A tension spring works the lock of a plate clamp and needs an anchor at each end, which makes 6,000 a year. Each anchor stands on a 6 mm steel plate with a 6 mm hole, countersunk to 9 mm at 90° on the far side, where nothing may stand proud. The spring is 21 mm across, of 2.6 mm wire, and ends in full loops 15.8 mm wide inside; it pulls with up to 200 N, square to the anchor, and its loops swivel as the lock turns. A wall stands 23 mm from the plate's near face, and the coils must touch neither.

The coils need 10.5 mm on each side of their axis within 23 mm, so the loop has to sit between 10.5 and 12.5 mm from the plate. I put the middle of the neck at 11.55 mm: a body of 9.8 mm, then half of a 3.5 mm neck. About 1 mm stays free on both sides.

The neck is 7 mm across and gives the 2.6 mm wire room to swivel. The 12 mm head passes through the 15.8 mm loop, so the spring can be slipped on by hand, and its pull then keeps the loop behind the head.

The stem is 6 mm and is riveted flush into the countersink, while the 10 mm body bears on the plate as a shoulder. At the stem 200 N × 11.55 mm gives 109 MPa. S355 is enough for that, and soft enough to rivet. The anchor is turned from bar and blackened.

The model, in OpenSCAD:

```openscad
// Spring anchor. As riveted, with the countersunk head at 0.

$fn = 96;

LINK_T = 6;
ANCHOR_D = 10;
ANCHOR_L = 9.8;
NECK_D = 7;
NECK_W = 3.5;
ANCHOR_HEAD_D = 12;
ANCHOR_HEAD_H = 2.5;
ANCHOR_HEAD_CHAMFER = 0.5;
RIVET_D = 6;
RIVET_HEAD_D = 9;

rivet_head_h = (RIVET_HEAD_D - RIVET_D) / 2;

neck_z = LINK_T + ANCHOR_L;
head_z = neck_z + NECK_W;
top_z = head_z + ANCHOR_HEAD_H;

module anchor() {
    rotate_extrude()
        polygon([
            // countersunk rivet head
            [0, 0],
            [RIVET_HEAD_D / 2, 0],
            [RIVET_D / 2, rivet_head_h],

            // rivet shank, body, neck and head
            [RIVET_D / 2, LINK_T],
            [ANCHOR_D / 2, LINK_T],
            [ANCHOR_D / 2, neck_z],
            [NECK_D / 2, neck_z],
            [NECK_D / 2, head_z],
            [ANCHOR_HEAD_D / 2, head_z],
            [ANCHOR_HEAD_D / 2, top_z - ANCHOR_HEAD_CHAMFER],
            [ANCHOR_HEAD_D / 2 - ANCHOR_HEAD_CHAMFER, top_z],
            [0, top_z]
        ]);
}

anchor();
```
